A coreless motor turning at 48,000 rpm, with 0.45 mN m at stall, needs a pinion on its 0.8 mm shaft to drive a 29-tooth nylon wheel of module 0.15 (profile shift −0.4) at 3.0 mm centres, with a ratio of 29:11. Taking the gear deck's top as zero, the shaft ends at 1.3 mm and the wheel's face runs from 0.4 to 1.0; the pinion goes in with the motor through a 2.22 mm hole in the deck. The drive reverses constantly, is lightly greased, and 200,000 are needed each year.

Eleven teeth follow from the ratio. A shift of +0.4 matches the wheel's and thickens the roots, and it brings the tips to 2.07 mm, which still passes the 2.22 mm hole.

Module 0.15 is finer than our hobs, so the pinion is moulded from 42CrMo4 powder and its bore reamed to 0.79 mm. That gives 0.01 mm of press on the shaft. Only 0.30 mm of steel lies between bore and tooth root, so I do not ask for a heavier press, which could split it. The load is small: 0.45 mN m at 0.825 mm is 0.55 N.

It is 1.2 mm long and starts at the deck, so it overlaps the wheel by 0.4 mm below and 0.2 mm above. A small chamfer at the bore's lower end starts it on the shaft.

The part in CadQuery (millimetres):

```python
"""Motor pinion."""

import math
import cadquery as cq

SEAM_BREAK = 0.08
MOTOR_SHAFT_D = 0.8
MOTOR_PINION = (0.15, 11, 0.4)
PRESSURE_ANGLE = 20
MOTOR_PINION_L = 1.2
MOTOR_PINION_PRESS = 0.01


def tip_d(gear):
    module, teeth, shift = gear
    return module * (teeth + 2 + 2 * shift)


def root_d(gear):
    module, teeth, shift = gear
    return module * (teeth - 2.5 + 2 * shift)


def polar(radius, degrees):
    return radius * math.cos(math.radians(degrees)), radius * math.sin(math.radians(degrees))


def teeth_plan(gear):
    """An involute spur gear's outline, with a tooth on +X."""
    module, teeth, shift = gear
    alpha = math.radians(PRESSURE_ANGLE)
    base_r, root_r, tip_r = module * teeth / 2 * math.cos(alpha), root_d(gear) / 2, tip_d(gear) / 2
    on_pitch = (math.pi / 2 + 2 * shift * math.tan(alpha)) / teeth

    def half(radius):
        roll = math.acos(min(base_r / radius, 1))
        return math.degrees(on_pitch + math.tan(alpha) - alpha - math.tan(roll) + roll)

    middle_r, pitch = (root_r + tip_r) / 2, 360 / teeth
    plan = cq.Workplane("XY").moveTo(*polar(root_r, -half(root_r)))
    for k in range(teeth):
        middle = k * pitch
        plan = (
            plan
            .threePointArc(polar(middle_r, middle - half(middle_r)), polar(tip_r, middle - half(tip_r)))
            .threePointArc(polar(tip_r, middle), polar(tip_r, middle + half(tip_r)))
            .threePointArc(polar(middle_r, middle + half(middle_r)), polar(root_r, middle + half(root_r)))
            .threePointArc(polar(root_r, middle + pitch / 2), polar(root_r, middle + pitch - half(root_r)))
        )
    return plan.close()


bore_d = MOTOR_SHAFT_D - MOTOR_PINION_PRESS

# The bore has a lead-in at its lower mouth
result = (
    teeth_plan(MOTOR_PINION)
    .extrude(MOTOR_PINION_L)
    .faces("<Z")
    .workplane(origin=(0, 0, 0))
    .cskHole(bore_d, bore_d + 2 * SEAM_BREAK, 90)
)
```
